- Floor of a vanity's case: it ties the two ends together, locates two dividers and carries bottles, say 100 N in the middle of a 580 mm bay.
- Datum: middle of the width; depths from the front of the corner posts.
- Side panels: inner faces at ±734 mm.
- Four corner posts: inner faces at ±700 mm, reaching 52 mm in from the front and from the back of a 536 mm deep case.
- Front rail's back at 26 mm, back rail's front at 510 mm. Both rails have 8 mm dowel holes at ±220 and ±600 mm.
- Sides and dividers have 8 mm dowel holes at depths 100, 268 and 436 mm. Dividers are centred at ±145 mm.
- Door stiles stand on it at ±689.5 mm, with dowels at depths 42 and 74 mm.
- Steam and the odd leak. 1,000 a year.

A leak rules out plain chipboard or MDF, so this is water-resistant plywood, painted with the case. At 18 mm thick, 100 N in the middle of a bay bends it by only 100 x 580³ / (48 x 7000 x 235000) = 0.25 mm.

The router cuts the outline, 1468 x 484 mm, with a notch at each corner for the post. The wood meets the post's inner face directly but keeps 0.5 mm of play in depth, where the dowels already locate the board. A cutter can't leave a sharp inside corner, so each notch has a 6 mm radius relief that lets the square post seat.

Dowel holes are 20 mm deep in the edges, where there is plenty of wood, and 12 mm in the top face, which leaves 6 mm below them. The edge holes are bored in a jig, and the dowels set the case's positions without measuring.

The part in OpenSCAD (millimetres):

```openscad
// Bottom.

$fn = 96;

WIDTH = 1524;
DEPTH = 546;
OVERHANG = 10;
CASE_X = WIDTH / 2 - OVERHANG;
CASE_D = DEPTH - OVERHANG;
BOARD = 18;
SHEET = 6;
POST = 52;
FACE = 8;  // the posts stand this far proud of the front frame
INSIDE = FACE + BOARD;  // back of the front frame and of all fronts
RAIL_X = CASE_X - POST;
SIDE_X = CASE_X - BOARD;
STACK_X = 136;
OUTER_STILE = 21;
DIVIDER_X = STACK_X + BOARD / 2;
OUTER_STILE_X = RAIL_X - OUTER_STILE / 2;
BACK_RAIL_T = 20;
BACK_IN = CASE_D - SHEET - BACK_RAIL_T;
RELIEF_R = 6;  // routed reliefs in the corners of notches
RELIEF_OFF = 4;
DOWEL_D = 8;
IN_FACE = 12;
IN_EDGE = 20;
FLOOR_DOWELS_X = [-600, -220, 220, 600];
FLOOR_DOWELS_Y = [for (i = [-1, 0, 1]) CASE_D / 2 + i * 168];
STILE_DOWELS_Y = [42, 74];
PLAY = 0.5;
SIDES = [-1, 1];
eps = 0.01;

tongue = CASE_D - 2 * (POST + PLAY);

// Dowel hole that goes down from the origin, open at the top.
module bore(depth) {
    translate([0, 0, -depth])
        cylinder(h = depth + eps, d = DOWEL_D);
}

module reliefs() {
    for (sx = SIDES, sy = SIDES)
        translate([sx * (RAIL_X + RELIEF_OFF), sy * (tongue / 2 + RELIEF_OFF)])
            circle(r = RELIEF_R);
}

module outline() {
    translate([0, CASE_D / 2])
        difference() {
            union() {
                square([2 * RAIL_X, BACK_IN - INSIDE], center = true);
                square([2 * SIDE_X, tongue], center = true);
            }
            reliefs();
        }
}

module board() {
    difference() {
        linear_extrude(height = BOARD, center = true)
            outline();

        for (x = FLOOR_DOWELS_X) {
            translate([x, INSIDE, 0]) rotate([90, 0, 0]) bore(IN_EDGE);
            translate([x, BACK_IN, 0]) rotate([-90, 0, 0]) bore(IN_EDGE);
        }

        for (s = SIDES) {
            for (y = FLOOR_DOWELS_Y) {
                translate([s * SIDE_X, y, 0]) rotate([0, s * 90, 0]) bore(IN_EDGE);
                translate([s * DIVIDER_X, y, BOARD / 2]) bore(IN_FACE);
            }
            for (y = STILE_DOWELS_Y)
                translate([s * OUTER_STILE_X, y, BOARD / 2]) bore(IN_FACE);
        }
    }
}

board();
```
